This part joins everything on a small racing quadcopter, 300 a year, which crashes often on grass. From its centre, with the nose toward −y, it takes four motors at (±52, ±40) mm, each 20.4 mm across, lifting 4 N, with M2 feet on a 12 or 9 mm circle and a shaft end with a 4 mm clip, reaching 1.7 mm below its seat; circuit boards on four M3 screws in a 20 mm square about y −2; two upright plates, 1.5 mm thick, at x ±10.75, which slide in from the front as far as y −25; and two more at the same x, each with tabs 2.6 mm long at y 20.6 and 31.0 and an M2 screw at y 25.8. A battery and its pad lie against the underside, so screw heads there must be flush, and its 15 mm strap passes through the part about y −2.

Everything meets in one plane, so a flat plate does the job. It is drilled, countersunk and routed from 3 mm carbon-fibre epoxy laminate with plies in four directions, which is light and strong enough for the crashes, as the next sums show. It is cut wet, since its dust is harmful and conducts, and its edges are sanded to spare the strap.

The arms are 7.4 mm wide. Thrust acts 34 mm from where an arm begins to widen, giving 4 × 34 / 11.1 = 12 MPa. Large radii lead each arm into the body.

A crash asks far more, and settles the material. If the craft, 0.265 kg or 2.6 N with its battery, falls 1 m onto one motor and stops in 30 mm of grass, the mean force is 2.6 × 1030 / 30 = 89 N, and the arm sees 89 × 34 / 11.1 = 273 MPa. Phenolic laminate is cheaper and does not conduct, but breaks at roughly 100 to 150 MPa, at best about half of that. The carbon-fibre laminate bears about 400 MPa, or 400 / 273 = 1.5 times what the arm sees, which leaves some room for a peak above the mean force; a fall on hard ground can still break an arm. It conducts, but the boards stand 4 mm above it on nylon spacers.

The motor screws sit in short radial slots that take both circles, round a 4.6 mm hole for the clip. Each pad runs 14.8 mm past the motor axis, 4.6 mm beyond the motor's rim, as a bumper with a window to save weight.

The front notches end in 2.2 mm drilled holes, so that no cutter radius keeps the upright plates from seating. Two slots, 16 x 2 mm, take the strap. Countersinks of 6.7 and 4.5 mm keep M3 and M2 heads flush.

The model, in FreeCAD:

```python
"""Base plate."""

from math import atan2, cos, degrees, hypot, radians, sin, tan

import FreeCAD as App
import Part
from FreeCAD import Vector

BASE_T = 3  # carbon-fibre epoxy laminate, plies in four directions
CAGE_T = 1.5
M2_HOLE, M3_HOLE = 2.2, 3.2
SLOT_W = 1.6
SUNK_HEAD = {2: 4.5, 3: 6.7}  # ISO 10642 heads, flush with the belly
MOTOR_X, MOTOR_Y = 52, 40
ARM_L, ARM_ANGLE = hypot(MOTOR_X, MOTOR_Y), degrees(atan2(MOTOR_Y, MOTOR_X))
ARM_W = 7.4
PAD_EDGE = [(-12, ARM_W / 2, 8), (-5.8, 9, 3.6), (0, 6.4, 3), (4.8, 7.5, 3), (14.8, 2.7, 1.5)]  # along, across, radius
BUMPER_WINDOW = [(8, -3.4, 1), (12.2, -1.4, 1), (12.2, 1.4, 1), (8, 3.4, 1)]
MOTOR_PCD, SMALL_MOTOR_PCD, CLIP_HOLE = 12, 9, 4.6  # M2 motor faces on a 12 or 9 circle
FOOT_ANGLES = (45, 135, 225, 315)
WAIST_AT, WAIST_R, CROTCH_AT, CROTCH_R = 16.6, 12, 23.2, 5  # places along the arm's edges
FRONT_EAR = [(13.9, -27.8, 1), (7.6, -27.8, 1), (7, -21.5, 3)]
REAR_EAR = [(7, 21, 3), (8, 36.5, 1.2), (12.9, 36.5, 1.2)]
STACK_Y, STACK_PITCH = -2, 20  # 20 x 20 M3 stack face
STRAP_SLOT, STRAP_SLOT_X = (16, 2), 5  # for a 15 wide battery strap
BAY_W = 20  # takes a 20 wide camera
FIN_X = BAY_W / 2 + CAGE_T / 2
HEEL_LAP_Y = -25
KEYHOLE_IN = 0.8
FOOT_Y = 25.8
TAB_YS = (FOOT_Y - 5.2, FOOT_Y + 5.2)
TAB_L = 2.6
STACK_HOLES = [(i * STACK_PITCH / 2, j * STACK_PITCH / 2) for i in (-1, 1) for j in (-1, 1)]


def turned(u, v, angle):
    a = radians(angle)
    return u * cos(a) - v * sin(a), u * sin(a) + v * cos(a)


def rounded(corners):
    """A face from its corners (x, y, radius)."""
    points, ends, edges = [Vector(x, y, 0) for x, y, _ in corners], [], []
    for k, (_, _, radius) in enumerate(corners):
        here = points[k]
        back, on = (points[k - 1] - here).normalize(), (points[(k + 1) % len(points)] - here).normalize()
        half = back.getAngle(on) / 2
        reach = radius / tan(half)
        ends.append((here + back * reach, here + (back + on).normalize() * (radius / sin(half) - radius), here + on * reach))
    for k, (start, middle, end) in enumerate(ends):
        edges.append(Part.makeLine(ends[k - 1][2], start))
        if corners[k][2]:
            edges.append(Part.Arc(start, middle, end).toShape())
    return Part.Face(Part.Wire(edges))


def slot(length, width, x, y, angle):
    """A round-ended face centred on (x, y), its length taken between the centres of its ends."""
    a, r = length / 2, width / 2
    edges = [
        Part.makeLine(Vector(-a, -r, 0), Vector(a, -r, 0)),
        Part.Arc(Vector(a, -r, 0), Vector(a + r, 0, 0), Vector(a, r, 0)).toShape(),
        Part.makeLine(Vector(a, r, 0), Vector(-a, r, 0)),
        Part.Arc(Vector(-a, r, 0), Vector(-a - r, 0, 0), Vector(-a, -r, 0)).toShape(),
    ]
    face = Part.Face(Part.Wire(edges))
    face.Placement = App.Placement(Vector(x, y, 0), App.Rotation(Vector(0, 0, 1), angle))
    return face


def both_sides(half):
    return half + [(-x, y, r) for x, y, r in reversed(half)]


def lap_slot(mouth_y, root_y):
    """Corners of a slot for a fin, from its outer lip to its inner one."""
    outer, inner = FIN_X + SLOT_W / 2, FIN_X - SLOT_W / 2
    return [(outer, mouth_y, 0), (outer, root_y - 0.05, 0), (inner, root_y - 0.05, 0), (inner, mouth_y, 0)]


ARMS = [(-1, 1), (-1, -1), (1, 1), (1, -1)]  # rear right, front right, rear left, front left
ARM_HEADINGS = [degrees(atan2(j * MOTOR_Y, i * MOTOR_X)) for i, j in ARMS]
MOTOR_SPOTS = [
    App.Placement(Vector(i * MOTOR_X, j * MOTOR_Y, 0), App.Rotation(Vector(0, 0, 1), heading))
    for (i, j), heading in zip(ARMS, ARM_HEADINGS)
]
BASE_KEYHOLES = [(i * FIN_X, HEEL_LAP_Y - KEYHOLE_IN) for i in (-1, 1)]
BASE_STACK_HOLES = [(x, STACK_Y + y) for x, y in STACK_HOLES]
FOOT_HOLES = [(i * FIN_X, FOOT_Y) for i in (-1, 1)]


def base_outline():
    inner = [(WAIST_AT, -ARM_W / 2, WAIST_R)] + [(ARM_L + u, -v, r) for u, v, r in PAD_EDGE]
    outer = [(ARM_L + u, v, r) for u, v, r in reversed(PAD_EDGE)] + [(CROTCH_AT, ARM_W / 2, CROTCH_R)]
    rear_arm = [(*turned(u, v, ARM_ANGLE), r) for u, v, r in inner + outer]
    front_arm = [(x, -y, r) for x, y, r in rear_arm]
    front = [FRONT_EAR[0], *lap_slot(FRONT_EAR[0][1], HEEL_LAP_Y), *FRONT_EAR[1:]]
    return rounded(both_sides(REAR_EAR + rear_arm[::-1] + front_arm + front))


def pad_openings():
    """The bumper window and the four screw slots of one motor pad."""
    faces = [rounded(BUMPER_WINDOW)]
    for angle in FOOT_ANGLES:
        x, y = turned((MOTOR_PCD + SMALL_MOTOR_PCD) / 4, 0, angle)
        faces.append(slot((MOTOR_PCD - SMALL_MOTOR_PCD) / 2, M2_HOLE, x, y, angle))
    faces.append(Part.Face(Part.Wire([Part.makeCircle(CLIP_HOLE / 2)])))
    return faces


def body_openings():
    """Slots for the battery strap, and for the tabs of the rear fins."""
    length, width = STRAP_SLOT
    faces = [slot(length - width, width, i * STRAP_SLOT_X, STACK_Y, 90) for i in (-1, 1)]
    faces += [slot(TAB_L, SLOT_W, i * FIN_X, y, 90) for i in (-1, 1) for y in TAB_YS]
    return faces


up = Vector(0, 0, BASE_T)
plate = base_outline().extrude(up)

openings = body_openings()
for spot in MOTOR_SPOTS:
    openings += [face.transformed(spot.toMatrix()) for face in pad_openings()]
cutters = [face.extrude(up) for face in openings]
cutters += [Part.makeCylinder(M2_HOLE / 2, BASE_T, Vector(x, y, 0)) for x, y in BASE_KEYHOLES]
plate = plate.cut(cutters)

for holes, hole, head in ((BASE_STACK_HOLES, M3_HOLE, SUNK_HEAD[3]), (FOOT_HOLES, M2_HOLE, SUNK_HEAD[2])):
    for x, y in holes:
        at = Vector(x, y, 0)
        plate = plate.cut(Part.makeCylinder(hole / 2, BASE_T, at))
        plate = plate.cut(Part.makeCone(head / 2, hole / 2, (head - hole) / 2, at))

result = plate.removeSplitter()
Part.show(result)
```
